On our tracked sprayer each track is tightened by pushing its idler fork rearward out of a steel box beam, 60 × 60 mm with a 4 mm wall. I need the piece on top of that beam that the tightening screw pushes against.

Measure from the beam's rear end and top face. The screw is M16 × 120, parallel to the beam, with its axis 22 mm above the top face. Its tip presses on the fork's pad, which travels from 0 to 68 mm behind the beam's end. A 14.8 mm thick lock nut, 24 mm across flats, has to fit between the screw's head and your part, so keep within the first 37 mm of the beam. The track's guide lugs pass 65 mm above the top face.

Worst push along the screw: 6.5 kN, at peak drive torque. Mud and water all day. 60 a year.

The push acts 22 mm above the beam, so the part is a short cantilever and its foot decides the thickness. I take 20 mm S235 plate, 44 mm wide. The moment is 6.5 kN × 22 mm = 143 N m, and the foot's section modulus is 44 × 20² / 6 = 2,930 mm³, which gives 49 MPa. That leaves plenty for jolts and for the weld to the beam.

The same 20 mm holds the M16 thread directly, 1.25 diameters long, so no nut has to be held behind it. The front face gives the lock nut a flat seat.

The plate is 46 mm high, which leaves 19 mm under the guide lugs, and its two upper corners are rounded by 15 mm. At 44 mm wide it stands on the flat between the beam's rounded corners. It is laser-cut, tapped, welded on and powder-coated with the frame.

The model, in CadQuery:

```python
"""Tension lug. x runs across the beam, y up from its top face, z rearward; z = 0 is the lug's front face, 37 mm forward of the beam's rear end."""

import cadquery as cq

LUG_T = 20
TENSION_RISE = 52
BEAM = (60, 60, 4)

lug = (
    cq.Workplane("XY")
    .box(44, 46, LUG_T, centered=(True, False, False))
    .edges("|Z and >Y")
    .fillet(15)
    .faces(">Z")
    .workplane(origin=(0, TENSION_RISE - BEAM[1] / 2, 0))
    .hole(16)
)

result = lug
```
